- Closes the battery bay in the underside of a floor robot and carries the pack: 195 g, with a foam pad above it squeezed from 8 to 5.4 mm.
- Datum: robot centre on the floor, y forward, z up. The bay's mouth spans x ±35.7 and y 40.5 to 78.9, at z 12.
- Two bosses in the chassis end at z 12, at (±44, 60), with pilot holes for 2.9 mm tapping screws, 8.2 deep.
- A cover 2 mm thick surrounds the door, underside at z 10. Its opening will be cut 0.3 mm clear of the door's outline. Nothing may hang below z 10, where sills and carpet pass.
- The owner changes the pack with a screwdriver; a child must not get at it.
- Dust and grit from below.

A snap door would open without a tool, so two screws hold this one. It is a flat 2 mm ABS moulding, as thick as the cover round it, and so lies flush at z 10.

The plate laps the bay's mouth by 2.5 mm at the sides and front and 1.5 mm at the rear, so it rests on the chassis all round and the pack cannot push past it. Two round lobes, 10 mm wide, reach out to the bosses at x ±44. This keeps the screws outside the bay without making the whole door wider.

The screws are countersunk. Their 5.5 mm heads sink flush, since a raised head would catch on sills. A 9.5 mm screw leaves 7.5 mm in the boss.

A flush door gives fingers no hold, so a groove 16 mm wide and 0.8 mm deep near the front edge takes a fingernail.

The model, in CadQuery:

```python
"""Battery door."""

import cadquery as cq

WALL = 2
CLEAR = {2: 2.3, 2.2: 2.5, 2.9: 3.2}
SUNK_D = 5.5
SIDES = (1, -1)  # right, left
CLEARANCE = 10  # under the bottom cover

BAY = (35.7, 40.5, 78.9)
DOOR_SCREW = (44, 60)


def rect(x0, x1, y0, y1, height, r):
    """A plate with rounded corners that stands on the door's outer face."""
    return (
        cq.Workplane("XY", origin=((x0 + x1) / 2, (y0 + y1) / 2, CLEARANCE))
        .rect(x1 - x0, y1 - y0)
        .extrude(height)
        .edges("|Z")
        .fillet(r)
    )


def countersink(point, face):
    """A hole for an ST2.9 countersunk screw that goes up into the face."""
    top, r = SUNK_D / 2 + 0.05, CLEAR[2.9] / 2
    return (
        cq.Workplane("XZ")
        .polyline([(0, 0), (top, 0), (top, 0.05), (r, 0.05 + top - r), (r, WALL), (0, WALL)])
        .close()
        .revolve(360, (0, 0), (0, 1))
        .translate((*point, face))
    )


x, y = DOOR_SCREW
lugs = cq.Workplane("XY", origin=(0, y, CLEARANCE)).slot2D(2 * x + 10, 10).extrude(WALL)
door = rect(-BAY[0] - 2.5, BAY[0] + 2.5, BAY[1] - 1.5, BAY[2] + 2.5, WALL, 3).union(lugs)

for side in SIDES:
    door = door.cut(countersink((side * x, y), CLEARANCE))

door = door.cut(rect(-8, 8, BAY[2] - 5, BAY[2] - 2, 0.8, 1.4))  # nail grip

result = door
```
